What joins a robot's lifting box to its vertical carriage? The carriage has a flat face 134 mm wide. Measured from its centre line and lowest screws, it has M8 threads at x = ±45, z = 0, 70 and 140, and 6 mm dowels standing out 11.3 mm at (-45, 105) and (45, 35). The face runs from z = -30 to 170. The box is welded aluminium plate, 4.76 mm thick and 50.8 mm wide, and at its open end the side plates reach from z = -80 to 160, the top plate lying lower, at 55. It holds an arm out in front, which tips it forward with up to 180 N m. The box must come off for service and go back in the same place. One per robot, 100 robots a year, indoors.

The box needs a flat end that can be unbolted, so I close it with a 12.7 mm plate of 6061-T6, welded to the ends of its plates. The thickness keeps it stiff between the screws and gives the dowels their full 11.3 mm of hold.

The plate is 112 mm wide where the screws are. An M8 head is 13 mm across, so at x = 45 it leaves 13 mm to the box's side for the weld and the key. Below the carriage the outline narrows to 8 mm outside the box, enough for the weld.

Tipping about the carriage's lower edge, 180 N m loads each top screw with about 180,000 × 170 / 79,600 = 384 N, little for M8. The two dowel holes, 6.02 mm and set diagonally, fix the position. The outline is cut by laser from 15.88 mm plate, because welding pulls the plate out of flat and would shift finished holes. After welding, the face toward the carriage is milled flat, down to 12.7 mm; only then are the holes drilled and reamed in a jig.

The model, in FreeCAD:

```python
"""Lift flange. x runs across from the carriage's centre line and y runs up; the lowest screws lie at y = 740. The box is welded to z = 0, and the carriage meets z = 12.7."""

import FreeCAD as App
import Part
from FreeCAD import Vector

THICK = 12.7
PRESS = 0.02
CLEAR = {2: 2.4, 2.5: 2.9, 3: 3.4, 4: 4.5, 5: 5.5, 6: 6.6, 8: 9}
CARS_Z = (740, 880)
BOX_W = 50.8
BOOM_Z = (660, 795)
FLANGE_X, FLANGE_BOLTS, FLANGE_DOWELS = 56, [(x, z) for x in (-45, 45) for z in (740, 810, 880)], [(-45, 845), (45, 775)]


def mirrored(half):
    """An outline from its right half, given from the bottom up."""
    return [*half, *((-c[0], *c[1:]) for c in reversed(half))]


def drill(shape, spots, d, depth):
    """Holes up through the shape from z = 0."""
    return shape.cut([Part.makeCylinder(d / 2, depth, Vector(x, y, 0)) for x, y in spots])


RIB_TOP = CARS_Z[1] + 20

half = [(BOX_W / 2 + 8, BOOM_Z[0] - 8, 4), (FLANGE_X, CARS_Z[0] - 20, 15), (FLANGE_X, RIB_TOP + 8, 5)]
points = [Vector(x, y, 0) for x, y, _ in mirrored(half)]
flange = Part.Face(Part.makePolygon(points + points[:1])).extrude(Vector(0, 0, THICK))

# round the upright edges, a left and right pair at a time
for _, y, radius in half:
    corners = [e for e in flange.Edges
               if abs(e.CenterOfMass.y - y) < 1e-4 and abs(e.CenterOfMass.z - THICK / 2) < 1e-4]
    flange = flange.makeFillet(radius, corners)

flange = drill(flange, FLANGE_BOLTS, CLEAR[8], THICK)
flange = drill(flange, FLANGE_DOWELS, 6 + PRESS, THICK)

result = flange
Part.show(result)
```
